Our welding boom is longer than the box section we can saw, so a 525 mm tail is welded to the main length. I need the piece inside that joint. It should line up the two lengths for welding and keep the section square there.

Both lengths are structural steel box, 203.2 x 304.8 mm outside, with 7.94 mm walls and an inside corner radius of 7.94 mm. They butt squarely, and the piece sits across the joint plane, half in each. No rollers run over this part of the boom, and no cables pass inside it. The joint carries only the tail, about 45 kg with its fittings. The inside is closed and dry once the boom is finished. One per machine, 60 a year.

The box is nominally 187.3 x 288.9 mm inside. A plate 0.6 mm smaller each way slides in by hand and still lines up the walls. It is pushed against the floor and one wall, so all the play lies on the other two sides.

Real box section may be up to 1% off, which is 3 mm on the long side, and its corners may be rounder. A plate cut to the nominal size could jam or sit loose, so each one is cut to its own box. Before the cut, both ends at the joint are measured inside, at their narrowest each way. The smaller width, the smaller height and the rounder corner go into the program in place of the nominal ones. It takes off the 0.6 mm, and makes the plate's corners 2 mm rounder than the box's.

The box also has a weld bead along the inside, which would hold the plate off the wall. The designer of the two lengths is asked to have it ground flush for 10 mm in from each end at the joint, before the inside is measured. The plate reaches 6.35 mm in.

At the nominal size the corners have a radius of 9.9 mm, 2 mm more than the box. A sharper corner than the box's own would touch first and hold the plate off the walls.

At 12.7 mm thick, it gives each length 6.35 mm to sit on. The tail's moment is only 45 x 9.81 x 0.26 = 115 N m, so mild steel S235 will do. A 120 x 200 mm slot in the middle takes out 2 kg and leaves a rim about 33 mm wide at its narrowest. The outline and slot are one laser cut, with no machining.

CAD program (FreeCAD, mm):

```python
"""Boom diaphragm."""

import FreeCAD as App
import Part
from FreeCAD import Vector

PLATE_13 = 12.7


class Tube:
    def __init__(self, w, h, wall):  # corner radius: two walls
        self.w = w
        self.h = h
        self.wall = wall


BOOM = Tube(203.2, 304.8, 7.938)
# Nominal. Before each cut, put in the box as measured at the joint: the smaller width and height of the two ends, and the rounder corner.
BOX_INSIDE = (BOOM.w - 2 * BOOM.wall, BOOM.h - 2 * BOOM.wall)
BOX_CORNER = BOOM.wall
DIAPHRAGM_PLAY = 0.6
DIAPHRAGM_HOLE = (120, 200)

w = BOX_INSIDE[0] - DIAPHRAGM_PLAY
h = BOX_INSIDE[1] - DIAPHRAGM_PLAY
plate = Part.makeBox(w, h, PLATE_13, Vector(-w / 2, -h / 2, 0))
corners = [e for e in plate.Edges if e.BoundBox.ZLength > PLATE_13 / 2]
plate = plate.makeFillet(BOX_CORNER + 2, corners)

r = DIAPHRAGM_HOLE[0] / 2
y = DIAPHRAGM_HOLE[1] / 2 - r
slot = Part.Wire([
    Part.LineSegment(Vector(r, -y, 0), Vector(r, y, 0)).toShape(),
    Part.Arc(Vector(r, y, 0), Vector(0, y + r, 0), Vector(-r, y, 0)).toShape(),
    Part.LineSegment(Vector(-r, y, 0), Vector(-r, -y, 0)).toShape(),
    Part.Arc(Vector(-r, -y, 0), Vector(0, -y - r, 0), Vector(r, -y, 0)).toShape(),
])
plate = plate.cut(Part.Face(slot).extrude(Vector(0, 0, PLATE_13)))

result = plate
Part.show(result)
```
